A row of magnets, 16 mm wide, stands 3.7 mm proud of a steel rail 356 mm long and 20 mm wide, and needs a lid that keeps dust and chips out of the gaps between them. The lid is glued to the magnets' tops, and motor teeth pass 1.0 mm above those tops, so at least 0.6 mm of that must stay free. A sheet 18.5 mm wide and 0.5 mm thick lies on the rail round the magnets' feet, and the sides of the passage stand 10.6 mm from the centreline. A plate is screwed flat against each end of the rail and stands higher than the lid. The lid must let the magnetic field through; 400 a year.

Every tenth of a millimetre here comes out of the motor's air gap, so I use 0.3 mm stainless 304, which is non-magnetic. It leaves 0.7 mm, less 25 µm of paint and the glue.

The sheet is laser-cut and folded twice on the brake. The web is 16.7 mm wide between the bends, so the 16 mm magnets lie flat against it. The flanges fold by 78 degrees instead of 90. Upright ones would land on the 18.5 mm sheet; sloping ones pass just outside it and end about 0.3 mm above the rail. Over the flanges the cover is 19.6 mm wide, still inside the rail's 20 mm and well clear of the passage. The inner bend radius is 0.5 mm. The cover is 0.2 mm short at each end, so that the plates seat on the rail and not on the sheet.

The folded sheet alone stops chips but not fine dust: about 0.2 mm stays open between each flange and the 18.5 mm sheet, and 0.2 mm at each end. So once the cover is glued on, a bead of epoxy closes the foot of both flanges down to the rail, inside its 20 mm width. It is a paste, which doesn't run down the rail's sides. The same paste fills both open ends, above the 18.5 mm sheet and also below it, where the bed of the magnets runs out. It is wiped off flush with the cover, 0.2 mm short of the rail's end faces, so the plates still seat on the rail.

CAD program (CadQuery, mm):

```python
"""Magnet cover. Its underside is z = 0."""

import math
import cadquery as cq

LENGTH = 137
STROKE, OVERRUN = 200, 1.5  # at each end the rail can run on so far before a buffer is touched
BUFFER_H = 8
RAIL_L = LENGTH + 2 * (BUFFER_H + OVERRUN) + STROKE
COVER_T, COVER_W, COVER_BEND_R, COVER_ANGLE = 0.3, 18, 0.5, 78
COVER_LEG = 3.1  # straight part of each flange, which ends 0.3 above the rail; epoxy paste closes the gap
COVER_L = RAIL_L - 0.4
COVER_FLAT = COVER_W - 2 * (COVER_BEND_R + COVER_T) * math.tan(math.radians(COVER_ANGLE / 2))  # between the bends

angle = math.radians(COVER_ANGLE)
cover = (
    cq.Workplane("YZ")
    .workplane(offset=-COVER_L / 2)
    .moveTo(0, 0)
    .lineTo(COVER_FLAT / 2, 0)
    .tangentArcPoint((COVER_BEND_R * math.sin(angle), -COVER_BEND_R * (1 - math.cos(angle))))
    .polarLine(COVER_LEG, -COVER_ANGLE)
    .polarLine(COVER_T, 90 - COVER_ANGLE)
    .polarLine(COVER_LEG, 180 - COVER_ANGLE)
    .tangentArcPoint((COVER_FLAT / 2, COVER_T), relative=False)
    .lineTo(0, COVER_T)
    .mirrorY()
    .extrude(COVER_L)
    .clean()
)

result = cover
```
